Inside a humanoid's forearm, one part joins the drive that twists the forearm to the wrist. Datum: wrist centre, z up the arm.

At z = 206 is the drive's flange, 28 mm across, with four M3 threads on a 21 mm circle and a 5 mm cable hole that must stay open. At the wrist a bronze block 8 mm wide along x turns on a 5 mm pin along x, ±60 degrees. Two linear drives, 15 mm thick, hang either side from M3 ball studs at y = 4, z = 168, pointing along x; their centrelines lie at x = ±12. A controller board needs M2 threads on the y = -12 side at z = 90 and 134. The covers need an M3 thread there at z = 174, and a screw passes along y at z = 33.

Worst load: 50 N sideways on the hand, 60 mm below the wrist, from any direction, plus the hand's 0.5 kg. Make it 120 times a year.

The drives at x = ±12 leave only a thin space between them: 12 - 7.5 = 4.5 mm each side of the middle. That asks for a flat blade, 7 mm thick and up to 24 mm wide, which leaves 1 mm to each drive. Above the drives it thickens to 8.6 mm.

The cable leaves the flange through a notch 8 mm wide. The weakest section is at the studs' hole, 20 x 7 mm. The tug and the hand's weight bend it by 50 × 0.228 + 1.1 = 12.5 N m, and 12 500 / (20 × 7² / 6) = 77 MPa. The part is milled from 7075-T6 with its 34 mm flange disc, and anodised.

At the wrist the blade ends in a fork with an 8.2 mm gap and 3.4 mm prongs. One M3 hole right through the blade serves both ball studs. The board and cover threads are in its narrow edge.

CAD program (OpenSCAD, mm):

```openscad
/* Forearm frame. z = 0 is the wrist. A blade from the twist unit's output to the wrist's fork, with the cross hole for both wrist drives. */

$fn = 96;
eps = 0.01;

FOREARM = 290;
PITCH = [[2, 0.4], [2.5, 0.45], [3, 0.5], [4, 0.7], [5, 0.8], [6, 1], [8, 1.25]];  // ISO 261 coarse
CLEAR = 3.4;  // M3, ISO 273
SLIP = 0.04;

// The twist unit's output
tube_bore = 5;
out_d = 28;
out_pcd = 21;
out_count = 4;
disc = 6;  // thickness of the frame on the output
disc_r = out_d / 2 + 3;
OUT_PILOT = 1;

FOREARM_TWIST_Z = -84;
SPINE_TOP = FOREARM + FOREARM_TWIST_Z;  // above the wrist
WRIST_TOP_BALL = [12, 4, 168];
WRIST_PIN_D = 5;
WRIST_BLOCK = [8, 14, 9];
SPINE_T = 7;
SPINE_ROOT_T = 8.6;
SPINE_BACK = -12;
HAND_BOARD_Z = 112;
HAND_BOARD_HOLES = [-22, 22];
FOREARM_SCREWS = [174];
WRIST_SCREW_Z = 33;

under = SPINE_TOP - disc;
gap = WRIST_BLOCK[0] / 2 + 0.1;
fork = WRIST_SCREW_Z + 5;
fork_r = 4.5;
fork_t = 15;

// Fillet between the blade's sloping front and the disc
root_r = 3;
lean = atan((-SPINE_BACK - 8) / (under - 60));
root_y = -SPINE_BACK - root_r * tan(lean) + root_r / cos(lean);
root_steps = 24;

module oblong(u0, u1, v0, v1, radius) {
    translate([u0 + radius, v0 + radius])
        offset(r = radius)
            square([u1 - u0 - 2 * radius, v1 - v0 - 2 * radius]);
}

// Extrudes a profile drawn in y, z to both sides of x = 0
module prism_x(width) {
    rotate([90, 0, 90])
        linear_extrude(width, center = true)
            children();
}

module fork_profile() {
    hull() {
        circle(fork_r);
        translate([-fork_r, 0]) square([2 * fork_r, fork]);
    }
}

module blade_profile() {
    fork_profile();
    polygon(concat(
        [[-fork_r, 0], [fork_r, 0], [fork_r, fork], [8, 60]],
        [for (i = [0 : root_steps])
            let (a = 180 - lean - (90 - lean) * i / root_steps)
            [root_y + root_r * cos(a), under - root_r + root_r * sin(a)]],
        [[root_y, under + 1], [SPINE_BACK, under + 1], [SPINE_BACK, 60], [-fork_r, fork]]
    ));
}

// Blind threads from the spine's back, with the core hole three pitches deeper
module tapped(z, d, depth) {
    pitch = lookup(d, PITCH);
    translate([0, SPINE_BACK - eps, z])
        rotate([-90, 0, 0]) {
            cylinder(d = d, h = depth + eps);
            cylinder(d = d - pitch, h = depth + 3 * pitch + eps);
        }
}

module blade() {
    difference() {
        prism_x(SPINE_ROOT_T) blade_profile();
        for (s = [-1, 1])
            translate([s * (SPINE_T / 2 + 5), 0, (WRIST_TOP_BALL[2] + 6 - 10) / 2])
                cube([10, 40, WRIST_TOP_BALL[2] + 6 + 10], center = true);
        prism_x(20) oblong(-4, 4, under - 20, under, 2.5);
    }
}

// Pilot recess, bolt circle and cable hole for the unit's output
module output_seat() {
    translate([0, 0, SPINE_TOP])
        cylinder(d = out_d + SLIP, h = OUT_PILOT + eps);
    translate([0, 0, under - 4])
        cylinder(d = tube_bore + 1.5, h = disc + 4 + eps);
    for (k = [0 : out_count - 1])
        rotate([0, 0, (180 + 360 * k) / out_count])
            translate([out_pcd / 2, 0, under - eps])
                cylinder(d = CLEAR, h = disc + 2 * eps);
}

difference() {
    union() {
        blade();
        prism_x(fork_t) fork_profile();
        translate([0, 0, under]) cylinder(r = disc_r, h = disc + OUT_PILOT);
    }

    translate([0, 0, WRIST_SCREW_Z])
        rotate([90, 0, 0])
            cylinder(d = CLEAR, h = 10, center = true);
    rotate([90, 0, 0])
        linear_extrude(20, center = true)
            oblong(-gap, gap, -10, 23, 2.5);

    output_seat();

    prism_x(20) circle(d = WRIST_PIN_D);
    prism_x(20) translate([WRIST_TOP_BALL[1], WRIST_TOP_BALL[2]]) circle(d = 3);
    for (z = HAND_BOARD_HOLES) tapped(HAND_BOARD_Z + z, 2, 6);
    for (z = FOREARM_SCREWS) tapped(z, 3, 7);
}
```
